Inner end rib of a detachable wing, at x 0 to 2 mm. It closes the wing, holds its plug and takes the pull of the catch that keeps the wing on.

Datum: root leading edge; y aft, z up, in mm.

- Skins: 1 thick, bonded round the rib. Section: chord 272, NACA four-digit thickness 13% with a closed trailing edge, plus a wedge that grows evenly from 0 at the nose to 1.6 at the trailing edge; 3.5% parabolic camber.
- Main spar: 22 across at y 90, z 5. Rear spar: 8 across at y 200, z 6.
- Electrical plug: body 38 x 11, centred at y 150, z 8. Its flange, 42 x 15, is bonded to the rib's outer face and takes the push.
- Catch: stem 12 x 6 at y 45, z -3, with a head 24 wide behind the rib. It pulls outward with 80 N.
- The plug is pushed home each time the wing is fitted, daily.
- One drawing must serve both wings: 240 a year.
- Dry, -10 to 45 °C.

A catch and a plug work against this rib every day, so I use metal: 5052-H32 sheet, 2 mm thick, laser-cut and tumbled. The catch's head bears on 5.9 mm at each side of its slot, 2 × 5.9 × 6 = 71 mm², so 80 N presses with 1.1 MPa.

The outline follows the inside of the skins, 1.19 to 1.36 mm under the outer surface. The gap is widest along the flats, where formed skins are least even and need more glue. The rib stops at 92% of the chord, before the section becomes too thin to hold a useful edge.

Spars, plug and catch each get 0.2 mm of play: holes of 22.2 and 8.2 mm, slots of 38.2 x 11.2 and 12.2 x 6.2 mm. Four 13 mm holes between them take out nearly 3 g and leave at least 6 mm of metal to the next opening.

The piece is flat with no formed side, so turned over it fits the other wing.

The model, in CadQuery:

```python
"""Root rib, drawn flat: its x and y are the brief's y and z, and its z from -1 to 1 is the brief's x from 0 to 2."""

import math
import cadquery as cq

SKIN = 1
INSIDE = SKIN + 0.19
PLAY = 0.2
RIB = 2
PANEL, ROOT_CHORD, TIP_CHORD, SWEEP = 942, 272, 175, 57
THICK, CAMBER, EDGE = 0.13, 0.035, 0.8  # parts of the chord; half the trailing edge
SPAR, REAR_SPAR = (90, 5), (200, 6)  # y and z of the two tubes
SPAR_TUBE, REAR_TUBE = (22, 20), (8, 6)  # outside and bore
WING_PLUG = (150, 8)
PLUG_SIZE = (38, 11)
TONGUE_AT = (45, -3)
TONGUE = (13, 12, 6)


def spread(a, b, count, power=1):
    """count + 1 values from a to b; a power over 1 crowds them toward a."""
    return [a + (b - a) * (k / count) ** power for k in range(count + 1)]


def foil(s):
    """Half the thickness of a unit section, at s * s of its chord."""
    return 5 * (0.2969 * s - 0.126 * s ** 2 - 0.3516 * s ** 4 + 0.2843 * s ** 6 - 0.1036 * s ** 8)


def foil_point(s, lead, trail, thickness, camber=0, edge=EDGE):
    """s runs from 1 at the trailing edge over the top to 0 at the nose, and underneath to -1."""
    return lead + (trail - lead) * s * s, math.copysign(thickness * foil(abs(s)) + edge * s * s, s) + 4 * camber * s * s * (1 - s * s)


def panel_row(span):
    lead = SWEEP * span / PANEL
    return lead, lead + ROOT_CHORD + (TIP_CHORD - ROOT_CHORD) * span / PANEL


def wing_point(row, s, inset=0):
    lead, trail = row
    before, here, after = (cq.Vector(*foil_point(v, lead, trail, (trail - lead) * THICK, (trail - lead) * CAMBER)) for v in (s - 1e-4, s, s + 1e-4))
    way = (after - before).normalized()
    return here.x + way.y * inset, here.y - way.x * inset


def lining(s):
    """Where ribs and tips begin. Their bond line is thicker along the flats, where the formed skin is least even."""
    return INSIDE + (0.17 if s > 0 else 0.08) * math.exp(-((abs(s) - 0.6) / 0.22) ** 4)


def rib_section(row, reach, inset):
    return [wing_point(row, s, inset(s)) for s in spread(reach ** 0.5, -reach ** 0.5, 32)]


points = rib_section(panel_row(RIB), 0.92, lining)

result = (
    cq.Workplane("XY", origin=(0, 0, -RIB / 2))
    .spline(points, parameters=list(range(len(points))))
    .close()
    .pushPoints([SPAR])
    .circle((SPAR_TUBE[0] + PLAY) / 2)
    .pushPoints([REAR_SPAR])
    .circle((REAR_TUBE[0] + PLAY) / 2)
    .pushPoints([TONGUE_AT])
    .rect(TONGUE[1] + PLAY, TONGUE[2] + PLAY)
    .pushPoints([WING_PLUG])
    .rect(PLUG_SIZE[0] + PLAY, PLUG_SIZE[1] + PLAY)
    .pushPoints([(24, 4), (66, 8), (116, 9), (182, 8)])
    .circle(6.5)
    .extrude(RIB)
)
```
